Design the fixed inner arm of a folding spraying drone, 400 a year. Distances run outward from the machine's centre. A split clamp with an eight-sided seat, 45 mm across flats and 7.2 mm in the corners, grips it from 231 to 287 mm, and a vertical M4 screw passes at 256. A fork with a socket 45.3 mm across flats takes the outer end from 455 to 500 mm, is glued to it in the gap of 0.15 mm all round and is bolted through it sideways at 464 and 488, over 6 mm sleeves that keep the arm from being crushed. Two rotors lift with 300 N together at 998 mm. Power and signal leads for both rotors run inside, in the damp.

The clamp's edge is the worst section: 300 N x 0.711 m = 213 N m. An eight-sided tube 45 mm across flats with a 2 mm wall and 8 mm corners has about 3,030 mm³, which gives 70 MPa. 6063-T6 yields near 170 and extrudes well into such a section, so the piece is only sawn to length, drilled in a jig, deburred and anodised. Left sharp, its ends and holes can cut the leads as the arm shakes. Before it is anodised, the inner edges of both ends are therefore broken by 0.5 mm and the holes deburred on the inside.

It runs from 227 to 500 mm, 273 mm long, and so fills the clamp and the fork's socket. The outer corners are rounded to 8 mm, more than the seat's 7.2, so that the flats bear and not the corners.

The vertical screw gets 4.5 mm holes. The sleeves get 6.1 mm holes through the side walls, near the neutral axis, where they cost little strength. Inside, 41 mm across flats leaves room for the leads beside screw and sleeves.

CAD program (FreeCAD, mm):

```python
"""Root tube."""

import math
import FreeCAD as App
import Part
from FreeCAD import Vector

FORK_R = 530                                # centre to fork
CLEAR = {3: 3.4, 4: 4.5, 5: 5.5}
ROOT_AF, ROOT_WALL, ROOT_CORNER = 45, 2, 8
ROOT_FROM, ROOT_TO = 227, 500
CRUSH_D = 6
ROOT_SCREW_X = 256                          # the vertical screw through clamp and tube
FORK_SCREW_X = (-66, -42)
EDGE_BREAK = 0.5                            # on the inner edge of each end, which the leads pass


def root_bar(flats, radius):
    """A solid octagonal bar along x, with its long edges rounded."""
    corner_r = flats / 2 / math.cos(math.radians(22.5))
    angles = [math.radians(22.5 + 45 * i) for i in range(8)]
    points = [Vector(ROOT_FROM, corner_r * math.cos(a), corner_r * math.sin(a)) for a in angles]
    face = Part.Face(Part.makePolygon([*points, points[0]]))
    bar = face.extrude(Vector(ROOT_TO - ROOT_FROM, 0, 0))
    middle = (ROOT_FROM + ROOT_TO) / 2
    return bar.makeFillet(radius, [e for e in bar.Edges if abs(e.CenterOfMass.x - middle) < 0.01])


def at_inner_end(edge):
    c = edge.CenterOfMass
    at_end = min(abs(c.x - ROOT_FROM), abs(c.x - ROOT_TO)) < 0.01
    return at_end and math.hypot(c.y, c.z) < ROOT_AF / 2 - 0.5


tube = root_bar(ROOT_AF, ROOT_CORNER).cut(root_bar(ROOT_AF - 2 * ROOT_WALL, ROOT_CORNER - ROOT_WALL))
tube = tube.Solids[0]
tube = tube.makeChamfer(EDGE_BREAK, [e for e in tube.Edges if at_inner_end(e)])

# The holes are deburred on the inside, before anodising
holes = [Part.makeCylinder(CLEAR[4] / 2, 2 * ROOT_AF, Vector(ROOT_SCREW_X, 0, -ROOT_AF))]
for x in FORK_SCREW_X:
    holes.append(Part.makeCylinder((CRUSH_D + 0.1) / 2, 2 * ROOT_AF,
                                   Vector(FORK_R + x, -ROOT_AF, 0), Vector(0, 1, 0)))
tube = tube.cut(holes)

result = tube
Part.show(result)
```
